For a lamp change, the flash lamp, reflector, trigger coil and two 220 mm square glasses of a solar cell tester, about 2 kg in all, must slide out together to the rear, on a part that passes a 200 mm square beam downward. From the beam's axis, with y to the rear, it runs on a flat deck between guide walls at x = ±200.5, under lips 9 mm above the deck, bent from the walls with an inside radius of 1.5 mm; end tabs reach in to x = ±172.5, the front ones ending at y = -75 and the rear ones starting at y = 221, and the deck has M5 threads at (±180, 210). M5 lamp pillars stand at (±144, 0), with M4 screws for the reflector at (±100, ±135), for the coil at (67, 188) and (153, 188), for the earth lead's lug at (42, 200), and for the glasses in pairs 120 mm apart, 114.2 mm out on all four sides; 150 a year.

Everything stands on one flat plate, so lamp and optics keep their places when it is drawn out. It is 6061-T6, laser cut, drilled, tapped and anodised; in steel the 2.3 kg plate would weigh 6.6 kg.

At 8 mm thick it lies 1 mm below the lips, and its M4 threads are two diameters long. The 400 mm width leaves 0.5 mm at each wall. The bends between walls and lips meet its upper edges first, so it can lift 0.6 mm and shift 0.4 mm to each side. The lamp pillars' screws are countersunk from below, because a proud head would drag on the deck.

Two M5 threads at (±180, -70.75) take cap screws as stops. Their 8.5 mm heads meet the front tabs at home and the rear tabs after 221 + 75 - 8.5 = 287.5 mm.

The two fixing holes are 6.6 mm for M5: 0.8 mm of play to each side, more than the guides' 0.4 mm, so that play cannot hide the threads. A 100 x 26 mm slot near the rear edge is the hand hold.

The M4 thread at (42, 200) earths the plate, which carries the 15 kV trigger coil. Anodising insulates, and on this thread and the lug's seat it could keep the earth from connecting. So both are masked before the plate is anodised: the thread, and a 12 mm circle round it on the top face, which leaves the lug a bare seat.

CAD program (build123d, mm):

```python
"""Lamp carrier."""

from build123d import *

DOWN = (Align.CENTER, Align.CENTER, Align.MAX)
CUT = Mode.SUBTRACT
T2 = 2
CLEAR = {3: 3.4, 4: 4.5, 5: 5.5, 6: 6.6, 8: 9}
APERTURE = 200
CARRIER_HALF, CARRIER_Y, CARRIER_T, CARRIER_SCREWS = 200, (-145, 225), 8, (360, 210)  # the screws' pitch and place
RUNWAY = 320
RUNWAY_Y = 73
RUNWAY_TAB = (28, 12)
GLASS = 220
SPACER_D = 8
SPACER_PITCH = 120
LAMP_HOLDER_X = 144
REFLECTOR_SCREWS = (200, 270)
TRIGGER = (70, 50, 45)
TRIGGER_AT = (110, 188)
CARRIER_EARTH = (42, 200)  # mask this thread, and a 12 mm circle round it on the top face, before anodising
EAR = 8


def grid(dx, dy, nx=2, ny=2):
    return [Pos((i - (nx - 1) / 2) * dx, (j - (ny - 1) / 2) * dy) for i in range(nx) for j in range(ny)]


def pair(dx):
    return grid(dx, 0, 2, 1)


def on(bases, places):
    """Each of the places, on each of the bases."""
    return [base * place for base in (bases if isinstance(bases, list) else [bases]) for place in places]


def behind(places, by):
    """The same places on the far face of what is so thick."""
    return [place * Pos(0, 0, -by) * Rot(180, 0, 0) for place in places]


def holes(places, d, depth=T2):
    """Holes that enter at the places, against their z."""
    with Locations(*places):
        Cylinder(d / 2, depth, align=DOWN, mode=CUT)


CAP_HEAD = {3: (5.5, 3, 2.5), 4: (7, 4, 3), 5: (8.5, 5, 4), 6: (10, 6, 5), 8: (13, 8, 6)}
SUNK_HEAD = {3: (6.72, 1.86, 2), 4: (8.96, 2.48, 2.5), 5: (11.2, 3.1, 3), 8: (17.92, 4.96, 5)}
CARRIER_FIX = on(Pos(0, CARRIER_SCREWS[1]), pair(CARRIER_SCREWS[0]))
CARRIER_STOPS = on(Pos(0, RUNWAY_Y - RUNWAY / 2 + RUNWAY_TAB[1] + CAP_HEAD[5][0] / 2), pair(CARRIER_SCREWS[0]))
FILTER_FIX = on([Rot(0, 0, turn) * Pos(0, (GLASS + SPACER_D) / 2 + 0.2) for turn in range(0, 360, 90)], pair(SPACER_PITCH))
LAMP_HOLDERS = [Rot(0, 0, turn) * Pos(LAMP_HOLDER_X, 0) for turn in (0, 180)]
LAMP_HOLDER_FIX = behind(LAMP_HOLDERS, CARRIER_T)


def ears(size):
    return pair(size[0] + 2 * EAR)


TRIGGER_FIX = on(Pos(*TRIGGER_AT), ears(TRIGGER))
CARRIER_TAPS = FILTER_FIX + grid(*REFLECTOR_SCREWS) + TRIGGER_FIX + [Pos(*CARRIER_EARTH)]

with BuildPart() as carrier:
    with BuildSketch():
        with Locations((0, sum(CARRIER_Y) / 2)):
            RectangleRounded(2 * CARRIER_HALF, CARRIER_Y[1] - CARRIER_Y[0], 6)
        RectangleRounded(APERTURE, APERTURE, 5, mode=CUT)
        with Locations((-40, CARRIER_Y[1] - 28)):  # hand hold
            SlotOverall(100, 26, mode=CUT)
    extrude(amount=-CARRIER_T)
    holes(CARRIER_FIX, CLEAR[6], CARRIER_T)  # wide enough for the play in the guides
    holes(CARRIER_STOPS, 5, CARRIER_T)
    with Locations(*LAMP_HOLDER_FIX):
        CounterSinkHole(CLEAR[5] / 2, SUNK_HEAD[5][0] / 2, counter_sink_angle=90)
    holes(CARRIER_TAPS, 4, CARRIER_T)

result = carrier.part
```
